Five small gearmotors in each robot vacuum start with a worm, two for the wheels and three for the brushes. I want one worm for all: 500,000 a year.

It drives a PA6 gear of 26 straight teeth, module 0.6, 20° pressure angle, 4 mm wide. The gear's axis crosses at right angles, 11.1 mm from the shaft's axis. Measured from the motor's face, that axis is at 14.1 mm in the wheel drives and 10.6 mm in the brush drives. The shafts are knurled, 2.02 mm across, and end at 12.5 and 9 mm; the motors' bosses stand 1.7 and 1.6 mm proud.

In the brush drive there is room to 15.5 mm from the face and 4.7 mm around the axis. The far end has no bearing.

Speeds are 6,000 and 7,800 rpm, in either direction, greased. The wheel's peak torque pushes the worm along its shaft with 7.7 N.

A single start gives the full 26 to 1. I choose a 6.4 mm pitch diameter: with the gear's 15.6 mm it fills the 11.1 mm centre distance and leaves 0.1 mm of slack. The outside is 7.6 mm, and 1.45 mm of metal remains between thread root and bore.

The lead is 1.885 mm, an angle of 5.4°. With friction of about 0.1 the efficiency is tan 5.4° / tan 11.4°, some 47 %.

At 12 mm long it suits both shafts. Started 5.5 mm from the wheel motor's face and 2.2 mm from the brush motor's, it grips about 7 mm of shaft in each. At least 3.4 mm of thread lies beyond the mesh point, where tooth contact needs 1.7.

Free-cutting brass runs well on nylon and carries heat away. Bore and thread are turned in one chucking, because at these speeds an eccentric thread would shake the overhung shaft. The 2 mm bore presses onto the knurl. The steel knurl is 0.02 mm larger, and at a sharp mouth it could start askew and shave the brass, so the bore has a 0.15 mm chamfer at each end. With both ends alike, the worm can go on either way round.

The part in build123d (millimetres):

```python
"""Worm. One start, right-handed. z = 0 is its end toward the motor, 5.5 mm from the wheel motor's face and 2.2 mm from the brush motor's."""

import math
from build123d import *

TOP = 67
CROWN_R = 1820
MODULE = 0.6
WORM_D = 6.4
WORM_L = 12
WORM_TIP = 0.4
WORM_BORE = 2
WORM_CHAMFER = 0.4
LEAD = math.pi * MODULE


def tan(degrees):
    return math.tan(math.radians(degrees))


def crown(r):
    """Height of the robot's domed top at a radius; the worm does not use it."""
    return TOP - CROWN_R + math.sqrt(CROWN_R**2 - r**2)


def polygon(*corners, domed=False):
    """A third number rounds a corner. domed, not used for the worm: the last side follows the robot's domed top, back to the axis."""
    points = [corner[:2] for corner in corners]
    with BuildSketch() as outline:
        with BuildLine():
            Polyline(*points, close=not domed)
            if domed:
                half = points[-1][0] / 2
                ThreePointArc(points[-1], (half, points[0][1] - TOP + crown(half)), points[0])
        make_face()
        for x, y, radius in (corner for corner in corners if len(corner) > 2):
            fillet(outline.vertices().sort_by_distance((x, y, 0))[0], radius)
    return outline.sketch


def spun(section, mode=Mode.ADD):
    """Revolves a section of radius and height about z."""
    add(revolve(Plane.XZ * section, Axis.Z, mode=Mode.PRIVATE), mode=mode)


WORM_R, WORM_ROOT = WORM_D / 2 + MODULE, WORM_D / 2 - 1.25 * MODULE

wide = WORM_TIP / 2 + (WORM_R + 0.2 - WORM_ROOT) * tan(20)
with BuildPart() as groove:
    with BuildSketch(Plane.XZ):
        add(polygon((WORM_ROOT, -WORM_TIP / 2), (WORM_R + 0.2, -wide), (WORM_R + 0.2, wide), (WORM_ROOT, WORM_TIP / 2)))
    with BuildLine():
        Helix(LEAD, LEAD, WORM_D / 2)
    sweep(is_frenet=True)
with BuildPart() as worm:
    with Locations(Rot(0, 0, 90)):
        bore, edge = WORM_BORE / 2, WORM_CHAMFER
        # the bore has a lead-in for the knurl at both ends
        spun(polygon((bore, 0.15), (bore + 0.15, 0), (WORM_R - edge, 0), (WORM_R, edge), (WORM_R, WORM_L - edge), (WORM_R - edge, WORM_L), (bore + 0.15, WORM_L), (bore, WORM_L - 0.15)))
    for k in range(-1, math.ceil(WORM_L / LEAD) + 1):
        add(Pos(0, 0, k * LEAD) * groove.part, mode=Mode.SUBTRACT)

result = worm.part
```
